A gripper's finger must stay straight at its middle joint until it touches the part, and then let the joint curl by 84°. This spring, on the left of the joint as seen from the fingertip, gives half of that hold: at least 8 N mm with the finger straight, rising as it curls. It sits round an 8 mm arbor on the joint's axis, in a gap of 4.05 mm between the moving segment and a bush flange. One end bears on the edge of a fixed plate, 5 mm behind the axis and from 3.5 to 6.5 mm above it. The other pushes a 2 mm peg in the segment, 3.1 mm behind and 11.7 mm below the axis. Three are needed per gripper, 180 a year.

The gap sets the wire. Fitted, five turns of 0.6 mm wire at a pitch of 0.65 mm take 3.9 mm of the 4.05 mm, and don't rub on each other.

- Fitted, the mean coil diameter is 9.4 mm, so the first leg leaves the coil straight up along the plate's edge. Inside it measures 8.8 mm. Curling winds it up to about 8.4 mm, still too wide to grip the arbor. The plate and the peg push the spring the same way, so the coil leans on the arbor at one side.
- The legs are 6 and 12 mm long; the second reaches 1.5 mm past the peg.
- The legs and the coil's last 15° bend like another 0.24 of a turn, so the rate is 206,000 × 0.6⁴ / (64 × 9.4 × 5.24) = 8.5 N mm per radian. Fitted with 70° of wind, the spring gives about 10 N mm straight, and about 23 N mm fully curled.
- The program draws the free shape, to which the spring is coiled. It has 70° less wind than fitted: 4.85 turns from leg to leg, at a mean diameter of 9.8 mm and a pitch of 0.68 mm. Coiled to the fitted shape, it would give no hold at all with the finger straight, where 8 N mm are needed.

The price is stress: 32 × 23 / (π × 0.6³) = 1085 MPa, or about 1130 at the inside of the coil. Only hard-drawn spring wire stands that, so life is to be tested. The spring is coiled cold, and both legs run straight off the coil, without a bend.

CAD program (build123d, mm):

```python
"""Left spring, drawn free, as it is coiled. Fitting winds it up by 70 degrees.

The joint's axis runs along z through x = 45, y = 0. x points forward and y up; z = 0 is the middle of the moving segment.
"""

import math
from build123d import *

MIDDLE_JOINT = (45, 0)
MIDDLE_T = 3
PIN_PLAY = 0.1
PAD_END = 40
WIRE_D = 0.6
COIL_TURNS = 5  # turns, pitch and leg angle are those of the fitted spring
COIL_PITCH = 0.65
COIL_LEGS = (6, 12)
LEG_ANGLE = 15
PRELOAD = 70  # degrees of wind, fitted with the finger straight


def polar(r, angle, about=(0, 0)):
    return (about[0] + r * math.cos(math.radians(angle)), about[1] + r * math.sin(math.radians(angle)))


FITTED_ANGLE = 360 * COIL_TURNS + LEG_ANGLE  # from leg to leg
FREE_ANGLE = FITTED_ANGLE - PRELOAD
COIL_R = (MIDDLE_JOINT[0] - PAD_END - WIRE_D / 2) * FITTED_ANGLE / FREE_ANGLE  # the same wire in fewer turns is wider
LEG_START = polar(COIL_R, 180 + FREE_ANGLE, MIDDLE_JOINT)


def spring_ends(side):
    """The tips of a free torsion spring's legs: the pad plate's, and the peg's before it is wound up. Winding keeps the coil's length."""
    inner = MIDDLE_T / 2 + WIRE_D / 2 + PIN_PLAY
    outer = inner + COIL_PITCH * (COIL_TURNS + LEG_ANGLE / 360)
    return Vector(MIDDLE_JOINT[0] - COIL_R, COIL_LEGS[0], side * outer), Vector(*polar(COIL_LEGS[1], 270 + FREE_ANGLE, LEG_START), side * inner)


side = 1

start, end = spring_ends(side)
quarters = [90 * k for k in range(math.ceil(FREE_ANGLE / 90))] + [FREE_ANGLE]
angles = [a + (b - a) * k / 3 for a, b in zip(quarters, quarters[1:]) for k in range(3)] + quarters[-1:]
coil = [Vector(*polar(COIL_R, 180 + a, MIDDLE_JOINT), start.Z + (end.Z - start.Z) * a / angles[-1]) for a in angles]
with BuildPart() as spring:
    with BuildLine() as wire:
        Line(start, coil[0])
        add(Edge.make_spline(coil, [Vector(0, -1, 0), Vector(*polar(1, 270 + FREE_ANGLE), 0)], scale=False))
        Line(coil[-1], end)
    with BuildSketch(Plane(start, z_dir=(0, -1, 0))):
        Circle(WIRE_D / 2)
    sweep(path=wire.wire())

result = spring.part
```
